The brush and the rear roller of a pool robot turn on plastic journals that pass through its side frames. A replaceable bearing is wanted at each of the four places.

- Datum: the frame's outer face, depth inward.
- Seat: 15.94 mm at the face, narrowing by 0.6 degrees per side, open to 27 mm deep. It has one keyway, 2.6 wide, 1 deep and 6.3 long, from the face.
- Journal: acetal, 12.2 mm across at 2.25 mm outside the face, with the same taper inward.
- A wheel or pinion starts 2.25 mm outside the face and may push inward.
- Load: up to 180 N standing; 160 N for seconds while turning at 105 rpm.
- No grease; pool water with fine sand, to 35 °C.
- Need: 120,000 a year.

Water is the only lubricant, so I want a plastic that slides on acetal, takes up no water and costs little: HDPE. The load allows it. Over a bore 16 mm long, 180 N makes 180 / (12.2 x 16) = 0.9 MPa. At 105 rpm the journal slides at only 0.07 m/s.

The bore has the journal's taper and is 0.25 mm larger, so the gap is even along its length. That taper also frees the mould's pin. The body is 16 mm across and 14 mm long, with the seat's taper and a light press of 0.06 mm. A key stops it turning if sand makes it drag.

A flange, 20 mm across and 2 mm thick, takes the inward push and leaves 0.25 mm to the wheel or pinion, which in turn keeps the bush in. The inner end is chamfered to lead it into the seat.

The model, in build123d:

```python
"""Bush. In a side frame. Its bore has the taper of the moulded journals."""

from math import atan2, cos, radians, tan
from build123d import *

DRAFT = 0.6  # ribs, bosses and bores
PLAY = 0.25  # between moulded faces that move
JOURNAL = 12
BUSH_D = 16
BUSH_FLANGE = 2
BUSH_LENGTH = 14


def oblong(x0, x1, y0, y1, r=0):
    return [(x0, y0, r), (x1, y0, r), (x1, y1, r), (x0, y1, r)]


def contour(points, inset=0):
    """A polygon of (x, y, corner radius), moved inward by inset."""
    corners = [Vector(p[0], p[1]) for p in points]
    turn = 1 if sum(a.cross(b).Z for a, b in zip(corners, corners[1:] + corners[:1])) > 0 else -1
    pieces = []
    for k, (corner, point) in enumerate(zip(corners, points)):
        a, b = (corner - corners[k - 1]).normalized(), (corners[(k + 1) % len(corners)] - corner).normalized()
        bend = atan2(a.cross(b).Z, a.dot(b))
        corner += Vector(0, 0, turn).cross(a + b) * (inset / (1 + a.dot(b)))
        if len(point) > 2 and point[2]:
            r = max(point[2] - inset * turn * (1 if bend > 0 else -1), 0.3)
            reach = r * tan(abs(bend) / 2)
            pieces.append([corner - a * reach, corner + (b - a).normalized() * (r / cos(bend / 2) - r), corner + b * reach])
        else:
            pieces.append([corner])
    edges = []
    for k, (piece, following) in enumerate(zip(pieces, pieces[1:] + pieces[:1])):
        assert (following[0] - piece[-1]).dot(corners[(k + 1) % len(corners)] - corners[k]) > 0, f"no room for the radius at {points[k]}"
        if len(piece) == 3:
            edges.append(Edge.make_three_point_arc(*piece))
        edges.append(Edge.make_line(piece[-1], following[0]))
    return Wire(edges)


def prism(points, z0, z1, draft=0, inset=0, at=Plane.XY):
    """An outline raised from z0 to z1, narrowing by the draft angle on the way."""
    foot = at * Pos(0, 0, z0) * contour(points, inset)
    if not draft:
        return Solid.extrude(Face(foot), at.z_dir * (z1 - z0))
    return Solid.make_loft([foot, at * Pos(0, 0, z1) * contour(points, inset + abs(z1 - z0) * tan(radians(draft)))], ruled=True)


def post(centre, d, z0, z1, draft=DRAFT, at=Plane.XY):
    """A round boss or core pin, d across at z0, narrowing toward z1."""
    base = Plane(at.from_local_coords((*centre, z0)), at.x_dir, at.z_dir * (1 if z1 > z0 else -1))
    if not draft:
        return Solid.make_cylinder(d / 2, abs(z1 - z0), base)
    return Solid.make_cone(d / 2, d / 2 - abs(z1 - z0) * tan(radians(draft)), abs(z1 - z0), base)


def cut(*solids):
    add(list(solids), mode=Mode.SUBTRACT)


def bush_key(centre, start, way, play=0, at=Plane.XY, d=BUSH_D):
    x, y = centre
    return prism(oblong(x + d / 2 - 1, x + d / 2 + 0.9 + play, y - 1.2 - play, y + 1.2 + play), start, start + way * (6 + 3 * play), DRAFT, at=at)


d = BUSH_D
hole = [post((0, 0), JOURNAL + 0.2 + PLAY, BUSH_FLANGE, -BUSH_LENGTH)]

with BuildPart() as bush:
    with BuildSketch():
        Circle(d / 2 + 2)
    extrude(amount=BUSH_FLANGE)
    add(post((0, 0), d, 0, -BUSH_LENGTH))
    chamfer(bush.edges().sort_by(Axis.Z)[0], 0.5)
    add(bush_key((0, 0), 0, -1, d=d))
    cut(*hole)

result = bush.part
```
